- Eight flexible leads, 4.6 mm thick, are soldered to a transformer's windings on its outer wall. This part binds joints and leads to the ring.
- Heights are from the ring's mid-height. The joints' sleeves are 5 mm thick and 18 mm long, at radius 96.6 mm, between 74° and 108°. Four are centred 2 mm below mid-height and four 15 mm below. The leads run up from them and leave the ring at +25 mm. Beside them, between 105° and 119°, the two ends of the primary (the mains winding) run up in a flattened sleeve under insulating tape, which reaches radius 97.9 mm.
- Round the rest of the ring it lies on groups of heavy wire at radius 96.7 mm.
- Someone may pull any lead with 50 N; the solder should not take it alone.
- A printed label goes on top. Film covers everything later.
- About 105 °C, 5,000 a year, fitted by hand.

The lead must be gripped above its joint, and the only thing to hold it to is the ring itself. A belt right round the ring does that: its tension presses the leads to the wall, and its adhesive resists sliding. The 50 N pull still has to be tested.

Adhesive polyester tape, 48 mm wide, reaches 24 mm up and down. That covers the lowest joint sleeves to their ends and stops 1 mm below the leads' exit. It holds 17 mm of each lead above the upper joints' sleeves and 30 mm above the lower ones.

Three turns build 0.15 mm. The belt swells to radius 99.3 mm over the joints and dips slightly between the groups of wire, as a tight tape does. Over the mains sleeve it is drawn just as far out, 1.25 mm clear; wound tight, it comes down on the sleeve. Elsewhere it gives the label a continuous face at about 96.85 mm.

CAD program (CadQuery, mm):

```python
"""Splice tape."""

from math import cos, radians, sin
import cadquery as cq

core_od = 179
cap_room = 2.15  # for the plastic cap on the ring's core: its play, wall and draft
seam_t = 0.15
seam_ro = core_od / 2 + cap_room + seam_t
build_out = 1.5
primary_ro = seam_ro + build_out
insulation = 0.4
layer = 3
tape = 0.15
lift = 0.4  # the first and last turn of heavy wire lie this much further out, over insulating tape
over_wires = insulation + layer
secondary_turns = 19
first_group = 134
turn_pitch = 17
skew = 2.5
tape_w = 48
laps_a_turn, gap_laps, film_dip = 5, 16, 0.5
swell, swell_ramp = 2.45, 14
swell_span, lift_span, label_span = (71, 119), (56, 140), (212, 312)  # angles


def polar(r, angle):
    return r * cos(radians(angle)), r * sin(radians(angle))


def within(angle, span, ramp):
    """1 inside a span of angles, falling to 0 over the ramp at both sides."""
    return min(max(1 - max(span[0] - angle, angle - span[1]) / ramp, 0), 1)


def lap_edges():
    """At points once round the ring: how far outside the primary the belt's outer face lies, and the point's angle."""
    start, pitch, wound = first_group + (skew - turn_pitch) / 2, turn_pitch / laps_a_turn, (secondary_turns - 1) * laps_a_turn
    gap_pitch = (360 - wound * pitch) / gap_laps
    for k in range(wound + gap_laps):
        angle = (start + min(k, wound) * pitch + max(k - wound, 0) * gap_pitch) % 360
        raised, label = within(angle, lift_span, swell_ramp), within(angle, label_span, pitch)
        dip = film_dip if k % laps_a_turn == 0 and not raised and not label else 0
        rise = (swell - lift) * within(angle, swell_span, swell_ramp)
        yield over_wires + lift * raised + tape + rise - dip, angle


edges = [(primary_ro + off, angle) for off, angle in lap_edges()]
result = (
    cq.Workplane("XY")
    .polyline([polar(r, angle) for r, angle in edges]).close()
    .polyline([polar(r - tape, angle) for r, angle in edges]).close()
    .extrude(tape_w / 2, both=True)
)
```
